- Connects the upright pivot post of a bearing heater's swinging yoke to two jaws on the transformer core.
- Datum: midway between the two jaw bolts; x points outboard to the post, z up.
- Jaws: blocks 27 mm long and 54 mm high, 16.1 to 16.2 mm apart until tightened. M10 bolts cross the gap at z = ±16.
- Core: its side is at x = -14.5 and must not be touched.
- Post: 24 mm diameter, with a flat seat at x = 19.5, 50 mm high and 11.6 mm wide.
- Cover: at x = 16 to 17.5 the part passes a slot 24 mm wide and 56 mm high, without contact. Doublers on the cover, one on each side of the slot and also 24 mm apart, reach on to x = 21.5; part and weld must clear them too.
- Setting: before tightening, the post must be able to shift 0.5 mm and lean slightly, so that the yoke settles on both poles. Fore and aft, the jaws alone must hold the pin upright.
- Load: 315 N m of twist about x, if 130 kg is let down on the open yoke.
- One per heater, 400 a year.

The jaws fix the pin's fore-and-aft lean, so the tongue's cheeks must be parallel to it. Welding would pull them out of line. The tongue therefore starts as a laser-cut plate of 20 mm S355, and its cheeks are milled to 16 mm after it is welded to the post.

A section of 16 × 50 mm under 315 N m sees about 315,000 / (0.27 × 50 × 16²) = 91 N/mm² of shear, which S355 carries. The last 5 mm at the post stay 20 mm thick. They overhang the 11.6 mm flat on both sides and leave a groove against the round post for the weld.

At 50 mm high and 20 mm thick, the tongue clears the slot by 3 mm above and below and by 2 mm at each side. Between the doublers it has the same 2 mm at each side, and so has the weld, provided that it is dressed flush with the 20 mm end.

The two holes are 11 mm for M10 bolts. That play lets the post shift and lean until the yoke lies on both poles. The tip has 2 mm chamfers, to find the narrow gap from outside, and ends 2 mm short of the core.

The model, in OpenSCAD:

```openscad
// Pivot tongue. Its cheeks are milled parallel to the pin after welding, and the play of its holes lets the yoke be seated. Origin: between the holes. Drawn lying on a cheek: the height, z in the brief, runs along y here, and the thickness along z.

$fn = 96;

CLEAR = 11;  // M10
PIVOT_X = 222.5;
TONGUE_T = 16;
TONGUE_H = 50;
TONGUE_LEAD = 2;
// the tongue's welded end, and its seat from the post's axis
ROOT_T = 20;
ROOT_L = 5;
POST_FLAT = 10.5;
BLOCK_X = 192.5;
BLOCK_L = 27;
HINGE_BOLT_PITCH = 32;
TONGUE_TIP = 1 - BLOCK_L / 2;
TONGUE_END = PIVOT_X - POST_FLAT - BLOCK_X;

eps = 0.01;

// The tongue's section, x along the tongue and y across its thickness.
module profile() {
    polygon([
        [TONGUE_TIP, -TONGUE_T / 2 + TONGUE_LEAD],
        [TONGUE_TIP + TONGUE_LEAD, -TONGUE_T / 2],
        [TONGUE_END - ROOT_L, -TONGUE_T / 2],
        [TONGUE_END - ROOT_L, -ROOT_T / 2],
        [TONGUE_END, -ROOT_T / 2],
        [TONGUE_END, ROOT_T / 2],
        [TONGUE_END - ROOT_L, ROOT_T / 2],
        [TONGUE_END - ROOT_L, TONGUE_T / 2],
        [TONGUE_TIP + TONGUE_LEAD, TONGUE_T / 2],
        [TONGUE_TIP, TONGUE_T / 2 - TONGUE_LEAD]
    ]);
}

module tongue() {
    difference() {
        rotate([90, 0, 0])
            linear_extrude(height = TONGUE_H, center = true)
                profile();
        for (y = [-HINGE_BOLT_PITCH / 2, HINGE_BOLT_PITCH / 2])
            translate([0, y, 0])
                cylinder(d = CLEAR, h = TONGUE_T + 2 * eps, center = true);
    }
}

tongue();
```
